Water and 3% nitric acid are sucked out of two 1 L laboratory bottles, and each needs a closure that holds its suction tube fast and lets air in: 160 a year for 80 instruments. Each bottle has a neck of 30 mm bore and a lip 41 mm across, and a GL45 cap, 3 mm thick at the top with a 34 mm opening, clamps the closure down. The 3.2 mm tube reaches the bottom of the bottle and is gripped by a flat-bottomed M6 nut and ferrule, whose hexagon is 7.5 mm across. Tubes get pulled by up to 35 N when bottles are moved.

A pulled tube must not lift off the bottom unnoticed, so it is held by a ferrule that a threaded nut squeezes onto it, and not by a plain push fit. PVC bears water and dilute nitric acid, and takes a firm M6 thread. The body is turned from grey bar; the port and vent are cut on the mill.

A 29.5 mm plug centres the closure in the neck, and a flange 41 across and 3 thick is clamped between lip and cap. The 33.5 mm boss goes through the cap's opening and rises 22 mm above the lip, so the fitting stands clear of the cap.

The port is 8.5 deep and flat-bottomed for the ferrule. It lies 8.5 mm off the axis, which keeps the nut well inside the boss. Below it a 3.3 mm hole guides the tube for another 19.5 mm. A second 3.3 mm hole, 9 mm off the axis, lets air in.

The model, in CadQuery:

```python
"""Bottle stopper."""

import cadquery as cq

TUBE_HOLE = 3.3
PORT_THREAD = 7
PORT_DEEP = 8.5
STOPPER_D, STOPPER_FLANGE, STOPPER_FLANGE_T, STOPPER_PLUG, STOPPER_PLUG_H = 33.5, 41, 3, 29.5, 6
STOPPER_H = 22
STOPPER_PORT = 8.5
STOPPER_VENT = (0, 9)
PITCH = {3: 0.5, 4: 0.7, 6: 1, 8: 1.25}


def port(d=6):
    """Flat-bottomed port for a nut and ferrule; M6 takes 3.2 tube."""
    core = (d - PITCH[d]) / 2
    return revolve_alone([(0, 0), (d / 2, 0), (d / 2, -PORT_THREAD), (core, -PORT_THREAD), (core, -PORT_DEEP), (0, -PORT_DEEP)])


def revolve_alone(points):
    return cq.Workplane("XZ").polyline(points).close().revolve(360, (0, 0, 0), (0, 1, 0))


def stopper_profile(height):
    """(radius, height) from the bottle's lip: plug in the neck, flange under the cap, boss through the cap's opening."""
    plug, flange, boss = STOPPER_PLUG / 2, STOPPER_FLANGE / 2, STOPPER_D / 2
    return [(0, -STOPPER_PLUG_H), (plug - 1, -STOPPER_PLUG_H), (plug, 1 - STOPPER_PLUG_H), (plug, 0), (flange, 0), (flange, STOPPER_FLANGE_T),
            (boss, STOPPER_FLANGE_T), (boss, height - 1), (boss - 1, height), (0, height)]


stopper = (
    revolve_alone(stopper_profile(STOPPER_H))
    .cut(port().translate((STOPPER_PORT, 0, STOPPER_H)))
    .faces(">Z")
    .workplane(origin=(0, 0, STOPPER_H))
    .pushPoints([(STOPPER_PORT, 0), STOPPER_VENT])
    .hole(TUBE_HOLE)
)

result = stopper
```
